In a toy robot, a cam in the chest must close the eyelids in the head. This part joins them. The datum is the guides' vertical axis, with height zero at the cam's low track.

The cam turns about an axis 15 mm to the right. Its track is 3 mm wide at 10 mm radius and rises 4.4 mm once a turn, 48 times a minute. Its hub is 7.6 mm across. Guides 3.24 mm square lie at heights 10.8 to 12.6 (open to the right) and 23 to 26. Two cheeks, 3.24 mm apart front to rear, flank the way to the track. The neck passage, at 36 to 38, is about 3.4 mm square.

The eyelids' cross pin, 2.8 mm thick with 4.4 mm free length, rests 7.6 mm in front of the axis, its centre at 61.15. It swings back to 6.9 mm as it rises. A spring presses it down with up to about 0.5 N. The lids are ABS and turn about an axis 11 mm in front, at 63.5; with the head off they drop 3° further open. The back of the face plate is 16.7 mm in front. The head is fitted from the front, with the cam in any position. We make 100,000 a year.

The forces are below 1 N, so sliding decides the material: acetal, moulded in one piece and parted along its middle.

The rod is 3 mm square, which leaves 0.12 mm a side in the guides and keeps it from turning. At the bottom a foot reaches right to a round nose, 5 mm from the axis, in the middle of the cam's track. The foot runs between the cheeks, which take the cam's sideways drag. Its top is at 5.6 mm and rises to 10.0 mm, 0.8 mm under the lower guide.

At the top an arm reaches forward under the pin. Its flat runs to 8.5 mm, so the pin stays on it through the whole swing. Beyond that a ramp falls 5 mm. With the cam at its highest, the ramp's tip is still about 0.5 mm below the resting pin, or 0.3 mm with the lids dropped. The pin therefore meets the ramp wherever the cam stands.

The ramp runs 7.5 mm forward, a slope of 33.7°, and the dropped lids' lever hangs 38° below level. The pin slides up only while friction stays below cot(33.7° + 38°) = 0.33. Dry acetal on ABS has about 0.2 to 0.3. A run of 5.5 mm would allow only 0.17, and the pin could jam. The ramp is also greased at assembly, with a grease that suits ABS, because the push needed grows steeply near the limit. The tip ends 0.7 mm from the face plate, and the play in guides and neck lets it lean forward by only about 0.4 mm. So nobody has to set the cam first.

CAD program (CadQuery, mm):

```python
"""Push rod. Heights are the whole robot's: the brief's zero is at z = 123. The front is -y, and x points right."""

import math
import cadquery as cq

FINE_DRAFT = 0.8
FACE_Y = -18
LID_Y = FACE_Y + 7
LID_Z = 186.5
LID_OPEN = 35
LID_LEVER = 4.1
LID_BARREL = 2.8
LID_PIN = LID_Y + LID_LEVER * math.cos(math.radians(LID_OPEN)), LID_Z - LID_LEVER * math.sin(math.radians(LID_OPEN))
CRANK_X = 15
CAM_Z = 123
CAM_R = 10
ROD = 3
ROD_FOOT = (125.6, 128.6)
ROD_RAMP = 5  # the ramp's fall, which brings its tip under the lids' pin wherever the cam stands

FOLLOWER_X = CRANK_X - CAM_R

half, (low, high), (pin_y, pin_z) = ROD / 2, ROD_FOOT, LID_PIN
top, crest = pin_z - LID_BARREL / 2 - pin_y * math.tan(math.radians(FINE_DRAFT)), pin_y - 0.9
tip, under = crest - ROD_RAMP * 1.5, top - ROD_RAMP - 1.2  # a steeper ramp could jam the pin

foot = (
    cq.Workplane("XZ")
    .moveTo(-half, high)
    .lineTo(-half, low + 1)
    .tangentArcPoint((1, -1))
    .lineTo(FOLLOWER_X + 2.4 - 0.5, low)
    .tangentArcPoint((0.5, 0.5))
    .lineTo(FOLLOWER_X + 2.4, high)
    .close()
    .extrude(half, taper=FINE_DRAFT)
)
upright = (
    cq.Workplane("XZ")
    .center(0, (low + 1 + top) / 2)
    .rect(ROD, top - low - 1)
    .extrude(half, taper=FINE_DRAFT)
)

# the nose that rides on the cam
nose = (
    cq.Workplane("XZ", origin=(FOLLOWER_X, 0, 0))
    .moveTo(0, CAM_Z)
    .lineTo(1.4 - 1.35, CAM_Z)
    .tangentArcPoint((1.35, 1.35))
    .lineTo(1.4, low + 1)
    .lineTo(0, low + 1)
    .close()
    .revolve(360, (0, 0), (0, 1))
)

# the arm under the lids' pin
arm = (
    cq.Workplane("XZ")
    .center(0, (under + top) / 2)
    .rect(ROD, top - under)
    .extrude(-tip, taper=FINE_DRAFT)
)

# its ramp, greased at assembly
ramp = (
    cq.Workplane("YZ")
    .polyline([(crest, top), (tip, top - ROD_RAMP), (tip, top)])
    .close()
    .extrude(ROD, both=True)
)

push_rod = foot.union(upright).mirror("XZ", union=True).union(nose).union(arm).cut(ramp)

result = push_rod
```
